- Journal on which one arm of a mower's snow plough pivots.
- Datum: inner face of a fixed steel bracket; the pivot axis is square to it.
- Clamping: an M12 bolt through the bracket presses the journal against it, with a 24 mm washer on the far end. The journal must not turn.
- Arm: 6.35 mm thick, with a bronze bush of 20 mm bore whose 1.4 mm flange faces the bracket. It must stay free, with about 1.2 mm of end play on each side.
- Motion: under 30 degrees, slow.
- Load: up to 2.2 kN across the axis.
- Snow, salt and mud.
- 1,000 a year.

Length matters most, because the bolt must clamp this piece and never the arm. Arm and flange take 7.75 mm, and 1.2 mm of play on each side makes 10.15 mm.

The outside is 19.8 mm, which leaves 0.2 mm in the bush for zinc plating and dirt. The bore is 12.2 mm, a close fit on the bolt, so the pivot stays on its axis. At 2.2 kN the pressure on 20 × 6.3 mm of bronze is 17 MPa, which suits slow swinging.

It is turned from free-cutting steel bar. Both outer edges have a 0.4 mm chamfer to lead it into the bush. The end faces still offer 167 mm² to the bolt's clamping force. The ends are alike, so it fits either way round.

The model, in CadQuery:

```python
"""Short sleeve."""

import cadquery as cq

LINK = 6.35
BUSH_FLANGE_T = 1.4
END_PLAY = 1.2
GAP = BUSH_FLANGE_T + END_PLAY
SHORT_SLEEVE_L = LINK + GAP + END_PLAY
SLEEVE_D = 19.8
SLEEVE_BORE = 12.2
SLEEVE_LEAD = 0.4

result = (
    cq.Workplane("XY")
    .circle(SLEEVE_D / 2)
    .extrude(SHORT_SLEEVE_L)
    .faces("<Z or >Z")
    .edges()
    .chamfer(SLEEVE_LEAD)
    .cut(cq.Workplane("XY").circle(SLEEVE_BORE / 2).extrude(SHORT_SLEEVE_L))
)
```
